Output shaft of a small gearbox that swings a welding torch from side to side. Positions run from the worm wheel's mid-plane; minus is toward the torch.
- Worm wheel: bore 10 mm, 10 mm wide, keyed 3 x 3 x 8 mm.
- Front ball bearing 12 x 24 x 6 mm, from -14 to -8. Rear bearing 8 x 22 x 7 mm, from 8 to 15.
- Lip seal for a 12 mm shaft, from -21 to -16.
- Insulating bush of phenolic, 12.05 mm bore, from -45 to -21.5, keyed 3 x 3 x 8 mm at -27. It carries the torch clamp.
- A round sensor magnet, 5 x 3 mm, sits on the rear end, from 21 to 24.
- Torque: 3.5 N m, reversing all day. A knock on the torch gives 26 N m.
- Wheel and bush must have no play on the shaft, as the wire's aim depends on it.
- 400 a year.

Everything slides on from one end or the other, so the diameters step down from a collar: 14.4 mm between front bearing and wheel, 12 mm toward the torch, 10 mm under the wheel and 8 mm at the tail. The shaft is turned from C45 in collets, and both keyseats are milled in one set-up so that they line up.

A key alone would rattle under reversing load, and 26 N m would crush it. The wheel's seat is therefore 0.03 mm under size, for retaining compound. Over 10 x 10 mm of seat the bond carries about 17 MPa in shear. The bush is bonded too.

The shaft is weakest at the wheel's keyseat. There 26 N m gives about 150 MPa of shear, which C45 bears for a rare knock. An E-clip groove behind the wheel holds it while the bond cures. The magnet sits only 0.5 mm deep, so that most of it stands clear of the steel.

The model, in build123d:

```python
"""Swing shaft. z runs from the worm wheel's mid-plane, away from the torch; the sensor's magnet sits on its tail. Wheel and bush are keyed and bonded, so that their keys add no play."""

from math import radians, tan
from build123d import *

UP = (0, 0, 1)
DOWN = (0, 0, -1)
BEARING = {"6000": (10, 26, 8), "625": (5, 16, 5), "608": (8, 22, 7), "6901": (12, 24, 6), "708 A": (8, 22, 7), "7000 A": (10, 26, 8)}
LEAD_IN = 0.5
SNUG = 0.01
LIGHT, BONDED = 0.008, 0.03  # on a turning ring of 8 bore (k5); play for retaining compound
KEY = 3
KEY_L = 8
KEY_SEAT = {2: 1.2, 3: 1.8}
JOURNAL_D = 10
CLIP_T = 1
WHEEL_W = 10
SHAFT_D = 12
SHAFT_END = -43
BEARING_Y = 8


def on(point, z, x=None):
    return Plane(origin=point, x_dir=x, z_dir=z).location


def outline(corners):
    """A face through corners (x, y) or (x, y, radius)."""
    with BuildSketch() as shape:
        with BuildLine():
            Polyline(*[c[:2] for c in corners], close=True)
        make_face()
        for x, y, *r in corners:
            if r:
                fillet(shape.vertices().sort_by_distance((x, y, 0))[0], r[0])
    face = shape.sketch.face()
    return face if face.normal_at().Z > 0 else -face


def turned(corners, mode=Mode.ADD):
    """Revolves a half section of corners (radius, z) about z."""
    revolve(Plane.XZ * outline(corners), Axis.Z, mode=mode)


def cut(points, way, corners):
    """Sinks a round tool of half section (radius, depth) at each point of the face that looks along way."""
    tool = Solid.revolve(Plane.XZ * outline([(0, 0), *[(r, -h) for r, h in corners], *[(0, -corners[-1][1])] * (corners[-1][0] > 0)]), 360, Axis.Z)
    add([on(p, way) * tool for p in points], mode=Mode.SUBTRACT)


def bored(points, way, d, depth, lead=0):
    cut(points, way, [(d / 2 + lead, 0), *[(d / 2, lead)] * (lead > 0), (d / 2, depth)])


def drilled(points, way, d, depth):
    cut(points, way, [(d / 2, 0), (d / 2, depth), (0, depth + d / 2 * tan(radians(20)))])


def keyseat(r, z, width=KEY, length=KEY_L):
    with BuildSketch(Plane.YZ.offset(r - KEY_SEAT[width])) as seat:
        with Locations((0, z)):
            SlotOverall(length, width, rotation=90)
    extrude(seat.sketch, width, mode=Mode.SUBTRACT)


BUSH_KEY = -27
SHAFT_TAIL, SENSOR_MAGNET, SENSOR_SEAT = 21.5, (5, 3), 0.5  # the magnet stands clear of the steel

r, seat, tail = (SHAFT_D + SNUG) / 2, (JOURNAL_D - BONDED) / 2, (BEARING["608"][0] + LIGHT) / 2
groove = WHEEL_W / 2 + CLIP_T + 0.05
with BuildPart() as shaft:
    turned([(0, SHAFT_END), (r - LEAD_IN, SHAFT_END), (r, SHAFT_END + LEAD_IN), (r, -BEARING_Y), (7.2, -BEARING_Y), (7.2, -WHEEL_W / 2), (seat, -WHEEL_W / 2),
            (seat, WHEEL_W / 2), (4, WHEEL_W / 2), (4, groove), (seat, groove), (seat, BEARING_Y - 0.3), (seat - 0.3, BEARING_Y), (tail, BEARING_Y),
            (tail, SHAFT_TAIL - LEAD_IN), (tail - LEAD_IN, SHAFT_TAIL), (0, SHAFT_TAIL)])
    keyseat(JOURNAL_D / 2, 0)
    keyseat(SHAFT_D / 2, BUSH_KEY)
    bored([(0, 0, SHAFT_TAIL)], UP, SENSOR_MAGNET[0] + 0.1, SENSOR_SEAT)
    drilled([(0, 0, SHAFT_END)], DOWN, 2.5, 3)

result = shaft.part
```
